- It joins a posable arm to a toy's body: it turns endlessly in the body, and the arm hinges in it.
- Datum: x outward along the shoulder's axis from the toy's middle, in mm.
- Body seat, in two halves that close round the part: 11.7 bore from x = 12 to 18.3, 9.9 bore to 19.95, 11.04 bore from 20 to the collar's face at 21.5.
- An 8 × 1 O-ring in the 9.9 bore must be squeezed by 0.15 to hold the pose.
- Arm: hinge axis across x at 27. Its root is 4.7 wide with a 5 radius. Two 2.5 pips span 6.4 and must snap in; pads round them span 5.04 and need a springy grip.
- Stops: arm hanging, when the flat heel of its root stands at x = 22, from the axis to 4.6 below it; and raised 91°, when its back passes x = 22.7 at 4.2 above the axis and 23.5 at 5.6.
- Load: 15 N inward, 16 below the hinge.
- 600,000 a year.

The cheeks must open 0.8 mm each for the pips, then grip. Acetal suits the spring and the turning. With a fork only as deep as the arm's root, the 3 mm cheeks would be 5 mm long, and 1.5 × 3 × 0.8 / 5.05² is 14% strain: they would break. Two 1 mm slits carry the cheeks on as leaves to the flange, 8.8 mm from the hinge and 1.7 mm thick at the neck. I estimate that this brings the strain down to a few percent, once, which is still to be tested. In the body, the collar stands 0.12 mm round the 10.8 mm stub and props the cheeks against opening again.

The 8.2 mm neck leaves 0.85 mm for the 1 mm ring, and an 11.2 mm flange holds the stub in. The fork's floor is flat for the hanging arm and slopes above the axis to meet the raised one. Ramps at the mouth lead the pips in. One slide from the arm's end forms gap, ramps and slits.

The part in OpenSCAD (millimetres):

```openscad
// Shoulder.

$fn = 96;

PLAY = 0.1;
SIDES = [-1, 1];
SHOULDER_R = 5.4;
SHOULDER_BASE = 20.1;
DOME_X = 25.3;
NECK_D = 8.2;
NECK_X = 18.3;
FLANGE_D = 11.2;
FLANGE_T = 1.5;
SLIT = 1;
HINGE_X = 27;
HINGE_D = 2.6;
ROOT_R = 5;
ROOT_W = 4.7;
FORK_GAP = ROOT_W + PLAY;
FORK_FLOOR = HINGE_X - ROOT_R - PLAY / 2;
CHEEK_RAMP = [1.2, 0.45];
CHEEK_SLOT = [22.2, 23.3, 4];
CHEEK_SLOT_FLOOR = 4.3;
ARM_OUTER = [[2.4, ROOT_R], [9, 0.6], [13.1, -9]];
ARM_RANGE = 91;
STOP_FACE = [4.2, 5.6];  // the raised arm meets its stop between these heights over the hinge

// The centre of the circle through three points.
function arc_centre(a, b, c) =
    let (u = b - a, v = c - a)
    a + [v[1] * (u * u) - u[1] * (v * v), u[0] * (v * v) - v[0] * (u * u)] / (2 * cross(u, v));

// The arm's outer curve as it lies at the raised stop: two points (x, z) of the shoulder.
function arm_back() =
    let (
        c = arc_centre(ARM_OUTER[0], ARM_OUTER[1], ARM_OUTER[2]),
        r = norm(ARM_OUTER[0] - c),
        cx = c[0] * cos(ARM_RANGE) - c[1] * sin(ARM_RANGE),
        cz = c[0] * sin(ARM_RANGE) + c[1] * cos(ARM_RANGE)
    )
    [for (z = STOP_FACE) [HINGE_X + cx - sqrt(r * r - (z - cz) * (z - cz)), z]];

// What one slide forms: the gap for the arm's root, the ramps at its mouth, and two slits that let each cheek run on as a leaf to the flange.
module fork_gap() {
    back = arm_back();
    rotate([90, 0, 0])
        linear_extrude(FORK_GAP, center = true)
            polygon([
                [back[1][0], 8], back[1], back[0], [FORK_FLOOR, back[0][1] - 0.8],
                [FORK_FLOOR, -8], [32, -8], [32, 8]
            ]);

    for (s = SIDES)
        linear_extrude(16, center = true)
            polygon([
                [NECK_X - PLAY, s * (FORK_GAP / 2 - SLIT)], [HINGE_X, s * (FORK_GAP / 2 - SLIT)],
                [HINGE_X, s * FORK_GAP / 2], [NECK_X - PLAY, s * FORK_GAP / 2]
            ]);

    start = HINGE_X + HINGE_D / 2 + 0.3;
    run = CHEEK_RAMP[0];
    half = FORK_GAP / 2 + CHEEK_RAMP[1];
    linear_extrude(HINGE_D, center = true)
        polygon([
            [start, FORK_GAP / 2], [start + run, half], [32, half],
            [32, -half], [start + run, -half], [start, -FORK_GAP / 2]
        ]);
}

// The turned body, along x.
module stub() {
    neck = NECK_D / 2;
    end = NECK_X - PLAY - FLANGE_T;
    rotate([0, 90, 0])
        rotate_extrude()
            polygon([
                [0, end], [FLANGE_D / 2, end], [FLANGE_D / 2, NECK_X - PLAY],
                [neck, NECK_X - PLAY], [neck, SHOULDER_BASE], [SHOULDER_R, SHOULDER_BASE],
                for (i = [0:24]) [SHOULDER_R * cos(i * 90 / 24), DOME_X + SHOULDER_R * sin(i * 90 / 24)]
            ]);
}

// A pocket in the outside of each cheek, with rounded corners.
module cheek_slots() {
    corner = 0.4;
    for (s = SIDES)
        translate([(CHEEK_SLOT[0] + CHEEK_SLOT[1]) / 2, s * (CHEEK_SLOT_FLOOR + 6) / 2, 0])
            rotate([90, 0, 0])
                linear_extrude(6 - CHEEK_SLOT_FLOOR, center = true)
                    offset(r = corner)
                        square([CHEEK_SLOT[1] - CHEEK_SLOT[0] - 2 * corner, CHEEK_SLOT[2] - 2 * corner], center = true);
}

// Along x, about the shoulder's axis. The cheeks spread for the arm before the stub is laid in the shells; the collar then keeps them shut.
module shoulder() {
    difference() {
        stub();
        fork_gap();
        translate([HINGE_X, 0, 0])
            rotate([90, 0, 0])
                cylinder(d = HINGE_D, h = 12, center = true);
        cheek_slots();
    }
}

shoulder();
```
